A steel ball, 16 mm in diameter, taps wall tiles while it sweeps sideways at up to 400 mm/s. Where it meets a joint it must not drop in by more than 3 mm, or it catches on the next tile. We want a small guard next to the ball to prevent that.

Datum is the ball's centre, 8 mm from the tile at contact. The ball sits on a 6 mm threaded rod that rises from the tile at 11° and runs square to the sweep. The ball has a flat 7 mm from its centre, facing up the rod, and a thin M6 nut locks against whatever lies between. Joints up to 25 mm wide run square to the sweep.

The guard must stay off the tile in a normal tap so that the sound is clean. Light weight helps. Annual quantity: 12.

The guard is a flat plate slipped over the rod and clamped between the ball's flat and the nut. I cut it by laser from 3 mm acetal, which is light and slides on tile without scratching it.

Its lower edge lies 7.5 mm below the rod's centre. At the ball's flat the rod's axis is 8 + 7 × sin 11° = 9.3 mm off the tile, so the edge clears the tile by 9.3 − 7.5 × cos 11° = 2 mm. A normal tap touches with the ball alone, and over a joint the ball drops by about 2 mm before the guard lands.

The straight part of that edge is 29 mm long after rounding, so it rests on both sides of a 25 mm joint. From there the ends slope up at 27° to a total width of 48 mm, and ride over tile edges in both directions. The hole is 6.2 mm.

CAD program (build123d, mm):

```python
"""Ball skid."""

from functools import cache
from build123d import *

STEM_D = 6
SKID_W, SKID_SOLE, SKID_DROP, SKID_T = 48, 30, 7.5, 3  # 2 off the wall when the ball is on it
CUT = Mode.SUBTRACT


@cache
def make_ball_skid():
    """Clamped behind the ball; it bridges a joint up to 28 wide, so that the ball drops only 2 into it.
    The origin is on the rod's axis at the ball's flat, 7 from the ball's centre; x runs along the sweep, y away from the tile and z up the rod"""
    half = [(SKID_SOLE / 2, -SKID_DROP), (SKID_W / 2, -3), (SKID_W / 2, 0), (STEM_D, STEM_D + 1)]
    with BuildPart() as skid:
        with BuildSketch():
            Polygon(*half, *[(-x, y) for x, y in half[::-1]], align=None)
            fillet(vertices(), 2)
            Circle(STEM_D / 2 + 0.1, mode=CUT)
        extrude(amount=SKID_T)
    return skid.part


result = make_ball_skid()
```
